Four of these let a catapult's forks push a drone along its rail. Each seats upward against a flat pad with an M6 nut at its centre; measured down from that seat, the wing's skin passes at about 6 mm, with a 25 mm hole round the piece. The steel fork grips a neck 12 mm in diameter in a groove 6 mm high, and has to run clear of the skin. At 8 g two of the four may take the whole push, 1 kN each, forward. Launches are frequent and outdoors, and 480 pieces are needed a year.

A spool suits the fork from any side, so the piece is turned from bar and needs no alignment when it is screwed on.

It is 24 mm in diameter, to fill the skin's hole with 0.5 mm to spare. The groove starts 11 mm below the seat, about 5 under the skin, and a 3 mm flange below it keeps the fork on. That makes it 20 mm long.

The fork pushes 14 mm below the seat, so 1 kN tries to tip it with 14 N m. Over the seat's 12 mm radius the screw must hold 1.2 kN, which M6 does. The neck, bored 6.4 for that screw, has 156 mm³; with the push at the far end of the groove it sees 1 kN × 6 mm / 156 = 38 MPa.

Wear matters more than strength: 7075-T6, hard-anodised, resists the steel fork at a third of steel's weight.

The part in CadQuery (millimetres):

```python
"""Launch lug. A spool for the catapult's fork; its seat lies on z = 0."""

import cadquery as cq

LUG_D = 24
LUG_H = 20
LUG_NECK = 12
LUG_GROOVE = 6
LUG_FLANGE = 3
LUG_BORE = 6.4

groove = (
    cq.Workplane("XY", origin=(0, 0, LUG_FLANGE - LUG_H))
    .circle(LUG_D / 2)
    .circle(LUG_NECK / 2)
    .extrude(LUG_GROOVE)
)

result = (
    cq.Workplane("XY")
    .circle(LUG_D / 2)
    .extrude(-LUG_H)
    .faces("<Z")
    .edges()
    .chamfer(0.5)
    .cut(groove)
    .faces("<Z")
    .workplane()
    .hole(LUG_BORE)
)
```
